A pan and tilt camera unit stands between two upright frame pillars of an underwater vehicle. Design the piece that carries it from them; 12 a year.

Measure from the pan axis, aft and sideways; heights from the middle of the unit's clamp.
- Pillars: inner faces at ±125 mm, each drilled for two M8 screws 130 mm aft, at heights ±11.
- Clamp: flat back 68 mm aft, 40 mm high, with two M8 screws on the centre line at heights ±11.
- Lamp bracket: lies on an upright face 76 mm to port, with two M6 screws 79 and 97 mm aft, height 4.
- When the camera looks straight up, its tail comes down behind the piece: 80 mm across, axis 182 mm aft, reaching height −4. With the camera tilted, the unit still pans up to 20° to either side of ahead, and the tail swings with it about the pan axis. It must not touch.
- Load: the unit weighs about 10 kg in air, and its pan drive stalls at 35 N m.
- Sea water; provide for a zinc anode, 25 mm across and 11 mm high, on an M5 screw.

The camera's tail sets the shape. Its near side comes to 182 − 40 = 142 mm aft, while a bar centred on the pillar screws, 28 mm deep, reaches 144. A bay in the rear edge brings that edge forward to 126 mm and leaves a gap of 16 mm, which also has to hold the anode; that stands 11 mm out and leaves 5 mm. Panned 20°, the tail's axis lies 62 mm to the side and 171 mm aft, so the bay is 148 mm wide and flares to 200 mm at the rear. There the tail clears the slanted ends by just under 4 mm.

The rest is a T in plan, milled from 6061 plate 40 mm thick, as high as the clamp. The bar spans the pillars, and a block 152 mm wide comes forward to the clamp's back and gives the lamp bracket its side face. Two windows lighten the block; the 28 mm web between them takes the clamp's screws and, from behind, the anode's.

Where bar and block meet, beside the bay, the section narrows to about 13 mm. At stall each pillar takes 35 N m / 0.25 m = 140 N, which bends that neck, 47 mm in from the pillar, with 6.6 N m, or about 6 MPa. The unit's weight, 130 mm ahead of the pillar screws, twists each neck with another 6.4 N m, or about 3.5 MPa in shear. Both are small for 6061. The M8 threads in the ends are 25 mm deep, as they are in aluminium and carry the whole unit.

The model, in build123d:

```python
"""Pan bearer. x to port, y aft, z up, from the vehicle's origin: the pan axis is at x = 0, y = 130, the middle of the clamp at z = 409."""

from build123d import *

X, Y, Z = Vector(1, 0, 0), Vector(0, 1, 0), Vector(0, 0, 1)
SIDES = (1, -1)  # port, starboard
PITCH = {3: 0.5, 4: 0.7, 5: 0.8, 6: 1, 8: 1.25, 10: 1.5, 12: 1.75, 16: 2}  # ISO 261 coarse


def spot(x, y, z, way=Z, across=None):
    """The place of a hole or screw: its z points out of the work."""
    return Location(Plane((x, y, z), x_dir=across, z_dir=way))


BODY_R = 52
CLAMP_WIDE = 40
CLAMP_EAR = 74
SADDLE_HIGH = 68
SADDLE_BOLT = 11
SADDLE_SCREWS = [spot(BODY_R - 1, 0, s * SADDLE_BOLT, -X) for s in SIDES]
ANODE_TAP = 9.5
INNER_X = 125
PAN_Y = 130
TILT_Z = 545
PAN_Z = TILT_Z - SADDLE_HIGH
PAN_CLAMP_Z = -68
PAN_SEAT = spot(0, PAN_Y, PAN_Z + PAN_CLAMP_Z, Z, Y)
BEARER_Y, BEARER_Z, BEARER_NOSE, BEARER_BAR, BEARER_BAR_Y = PAN_Y + SADDLE_HIGH, PAN_Z + PAN_CLAMP_Z, CLAMP_EAR + 2, 28, 260
BEARER_BOLTS = [(BEARER_BAR_Y, BEARER_Z + e * 11) for e in SIDES]
BEARER_BAY_Y, BEARER_BAY_HALF = 256, (74, 100)  # a bay in its aft edge takes the camera's tail when it looks straight up
BEARER_ANODE = spot(0, BEARER_BAY_Y, BEARER_Z, Y)
BRACKET_T = 4
BRACKET_SCREWS = [spot(BEARER_NOSE + BRACKET_T, y, BEARER_Z + 4, X) for y in (209, 227)]
DOWN = (Align.CENTER, Align.CENTER, Align.MAX)
CUT = Mode.SUBTRACT


def outline(points, plane=Plane.XY):
    """A closed sketch through (u, v) or (u, v, corner radius)."""
    flat = [p[:2] for p in points]
    area = sum(a[0] * b[1] - b[0] * a[1] for a, b in zip(flat, flat[1:] + flat[:1]))
    with BuildSketch(plane) as sketch:
        Polygon(*(flat if area > 0 else flat[::-1]), align=None)
        for u, v, radius in (p for p in points if len(p) == 3):
            fillet(sketch.vertices().sort_by_distance((u, v, 0))[0], radius)
    return sketch.sketch


def window(u0, u1, v0, v1, radius=0, plane=Plane.XY):
    corner = (radius,) if radius else ()
    return outline([(u0, v0, *corner), (u1, v0, *corner), (u1, v1, *corner), (u0, v1, *corner)], plane)


def both_sides(points):
    """An outline from its half at positive u."""
    return list(points) + [(-p[0], *p[1:]) for p in reversed(points)]


def level(z):
    return Plane.XY.offset(z)


def sunk(spots, depth):
    return [s * Pos(0, 0, -depth) for s in spots]


def on(frame, spots):
    return [frame * s for s in spots]


def drill(spots, d, depth):
    with Locations(*spots):
        Cylinder(d / 2, depth, align=DOWN, mode=CUT)


def tap(spots, size, depth, pitch=None, core=None):
    """A thread at its major diameter; the core hole goes three pitches further."""
    pitch = pitch or PITCH[size]
    drill(spots, size, depth)
    drill(spots, size - pitch, core or depth + 3 * pitch)


fore, aft, middle = BEARER_BAR_Y - BEARER_BAR / 2, BEARER_BAR_Y + BEARER_BAR / 2, level(BEARER_Z)
bay = [(BEARER_BAY_HALF[1], aft), (BEARER_BAY_HALF[0], BEARER_BAY_Y, 20)]
with BuildPart() as p:
    extrude(outline(both_sides([(BEARER_NOSE, BEARER_Y, 3), (BEARER_NOSE, fore, 7), (INNER_X, fore), (INNER_X, aft), *bay]), middle), CLAMP_WIDE / 2, both=True)
    for s in SIDES:
        extrude(window(s * 14, s * 56, BEARER_Y + 10, BEARER_BAY_Y - 12, 10, middle), CLAMP_WIDE, both=True, mode=CUT)
    tap([spot(s * INNER_X, y, z, X * s) for s in SIDES for y, z in BEARER_BOLTS], 8, 25)
    tap(sunk(on(PAN_SEAT, SADDLE_SCREWS), 17), 8, 20)
    tap(sunk(BRACKET_SCREWS, BRACKET_T), 6, 14)
    tap([BEARER_ANODE], 5, ANODE_TAP)

result = p.part
```
